On each motor of a small robot car sits a pinion that turns an acetal wheel. Distances run outward from the shoulder where the shaft's flat begins.
- Shaft: 1.5 mm diameter, 1.25 mm across the flat; the flat is 3 mm long and runs to the shaft's end.
- Wheel: 80 teeth, module 0.3, 20°, no profile shift, tip diameter 24.7 mm, teeth from 1.0 to 2.8 mm, floating 0.1 mm either way. Beyond the teeth its rim is 23 mm in diameter.
- Axes 13.9 mm apart; the reduction should be between 6 and 7.
- A fixed wall stands at 3.3 mm.
- Torque: 1.2 mN·m running, 2.4 holding.
- It is pushed on by hand tool, without glue, and must run quietly and dry.
- 40,000 a year.

Twelve teeth give 80/12 = 6.67. At 20° so few teeth would be undercut unless the profile moves out by at least (17 − 12)/17 = 0.29 modules. I shift it by a third, which also makes up the 13.9 mm between the axes. The root stands at 2.9 mm, leaving 0.7 mm of wall round the shaft.

At holding torque a tooth carries 2.4/1.8 = 1.3 N. Taken at the tip and over the wheel's 1.8 mm face, that bends the 0.45 mm root with about 16 MPa, easy for nylon. PA6 against acetal also runs better dry than acetal on itself.

The D-shaped bore is 0.015 mm under the shaft's size, a light push fit. It only has to stop rattle: the flat carries the torque, and the shoulder and the wall, 0.3 mm away, keep the pinion on. It is 3 mm long and is pushed on until it is flush with the shaft's end; there it covers the wheel's teeth at both ends of their float. A small chamfer starts it on the shaft. This is 0.2 mm wider than the shaft all round, so the shoulder enters it by 0.2 mm before it stops the pinion. Pushed that far, the pinion ends at 2.8 mm and misses 0.1 mm of the teeth when the wheel floats outward; the 1.7 mm still in mesh raise the bending stress only to about 17 MPa.

Injection moulding in a wire-cut tooth insert suits teeth this fine.

The part in CadQuery (millimetres):

```python
"""Pinion. The flat carries the torque; the flat's shoulder and the fixed wall beyond the shaft's end keep it on the shaft."""

import math
import cadquery as cq

MODULE = 0.3
PRESSURE = 20
PINION_TEETH, PINION_SHIFT, THINNING = 12, 1 / 3, 0.04
DEDENDUM = 1.5
PINION_W = 3
SHAFT_D = 1.5
SHAFT_FLAT = 1.25
SHAFT_PRESS = 0.015


def polar(r, degrees):
    return (r * math.cos(math.radians(degrees)), r * math.sin(math.radians(degrees)))


def gear(teeth, shift, addendum, phase):
    """An involute spur gear's outline; the first tooth stands `phase` pitches from +x."""
    pitch, alpha = MODULE * teeth / 2, math.radians(PRESSURE)
    base, root, tip = pitch * math.cos(alpha), pitch + MODULE * (shift - DEDENDUM), pitch + MODULE * (shift + addendum)
    thick = MODULE * (math.pi / 2 + 2 * shift * math.tan(alpha)) - THINNING

    def half(r):
        roll = math.acos(min(base / r, 1))
        return math.degrees(thick / (2 * pitch) + math.tan(alpha) - alpha - math.tan(roll) + roll)

    foot, step = max(base, root), 360 / teeth
    middle = (foot + tip) / 2
    outline = cq.Workplane("XY").moveTo(*polar(root, (phase - 1) * step + half(foot)))
    for k in range(teeth):
        at = (k + phase) * step
        outline = outline.lineTo(*polar(root, at - half(foot)))
        if foot > root:
            outline = outline.lineTo(*polar(foot, at - half(foot)))
        outline = (
            outline.threePointArc(polar(middle, at - half(middle)), polar(tip, at - half(tip)))
            .lineTo(*polar(tip, at + half(tip)))
            .threePointArc(polar(middle, at + half(middle)), polar(foot, at + half(foot)))
        )
        if foot > root:
            outline = outline.lineTo(*polar(root, at + half(foot)))
    return outline.close()


def shaft_section(grow):
    radius = (SHAFT_D + grow) / 2
    flat = SHAFT_FLAT - SHAFT_D / 2 + grow / 2
    x = math.sqrt(radius**2 - flat**2)
    return cq.Workplane("XY").moveTo(-x, flat).threePointArc((0, -radius), (x, flat)).close()


r = SHAFT_D / 2
lead_in = cq.Workplane("XZ").polyline([(0, 0), (r + 0.2, 0), (0, r + 0.2)]).close().revolve(360, (0, 0), (0, 1))
pinion = (
    gear(PINION_TEETH, PINION_SHIFT, 1, 0)
    .extrude(PINION_W)
    .cut(shaft_section(-SHAFT_PRESS).extrude(PINION_W))
    .cut(lead_in)
)

result = pinion
```
